Inside a robot's dirty-water tank a bent stainless pipe carries suction air. One end sits in a soft rubber coupling, so the high end droops unless something holds it up. That end is level, 32 mm outside, with its axis 255 mm above the tank's flat floor. Only 28 mm of it is straight, and a float cage's cuff is pushed over the last 16. Pipe and float weigh about 0.4 kg. Staff lift the pipe out for cleaning, together with this support, through a mouth of 220 × 170 mm. The tank is polyethylene and must not be pierced or scratched through. It holds dirty water and detergent all day. 200 a year.

A leg under the high end is enough, since the weight is only about 4 N. It is a flat piece of 2 mm stainless 304, laser cut with no bends, and welded round the pipe so that both lift out together. Stainless matches the pipe and needs no coating in the dirty water.

The top is a ring 44 mm across with a 32.3 mm hole. It slips over the pipe and leaves nearly 6 mm of metal all round for the weld. Being only 2 mm thick, it fits on the short straight between bend and cuff.

Below the ring runs a strip 20 mm wide. It ends 254.5 mm under the pipe's axis, half a millimetre above the floor as drawn. A moulded floor may lie 1% of the height, about 2.5 mm, higher or lower. Over the 160 mm from coupling to leg that tilts the pipe by only 0.9°, which the soft rubber allows. Its foot has 6 mm corner radii to spare the tank. Taken as free at one end, the strip would buckle at about 98 N.

The model, in FreeCAD:

```python
"""Standpipe leg. Welded round the standpipe, it stands on the tank's floor. The pipe's axis is z, and y points up."""

import math

import FreeCAD as App
import Part
from FreeCAD import Vector

RECOVERY_WALL = 7
SOLUTION_TOP = 557
TANK_SHIM = 5  # rubber sheet between this tank and the one below
RECOVERY_LOW = SOLUTION_TOP + TANK_SHIM
HOSE_BORE = 32
STANDPIPE_TOP = 824
LEG_T = 2

high = STANDPIPE_TOP - RECOVERY_LOW - RECOVERY_WALL - 0.5
x = 20 / 2
r = 6
ring_r = (HOSE_BORE + 12) / 2
neck = -math.sqrt(ring_r**2 - x**2)  # where the leg's sides meet the ring
bulge = r * math.sqrt(0.5)

# The ring's outside, then down the leg, round its foot and up again
outline = Part.Wire([
    Part.Arc(Vector(x, neck, 0), Vector(0, ring_r, 0), Vector(-x, neck, 0)).toShape(),
    Part.LineSegment(Vector(-x, neck, 0), Vector(-x, r - high, 0)).toShape(),
    Part.Arc(
        Vector(-x, r - high, 0),
        Vector(r - x - bulge, r - high - bulge, 0),
        Vector(r - x, -high, 0),
    ).toShape(),
    Part.LineSegment(Vector(r - x, -high, 0), Vector(x - r, -high, 0)).toShape(),
    Part.Arc(
        Vector(x - r, -high, 0),
        Vector(x - r + bulge, r - high - bulge, 0),
        Vector(x, r - high, 0),
    ).toShape(),
    Part.LineSegment(Vector(x, r - high, 0), Vector(x, neck, 0)).toShape(),
])
part = Part.Face(outline).extrude(Vector(0, 0, LEG_T))
part = part.cut(Part.makeCylinder((HOSE_BORE + 0.3) / 2, LEG_T + 2, Vector(0, 0, -1)))

result = part
Part.show(result)
```
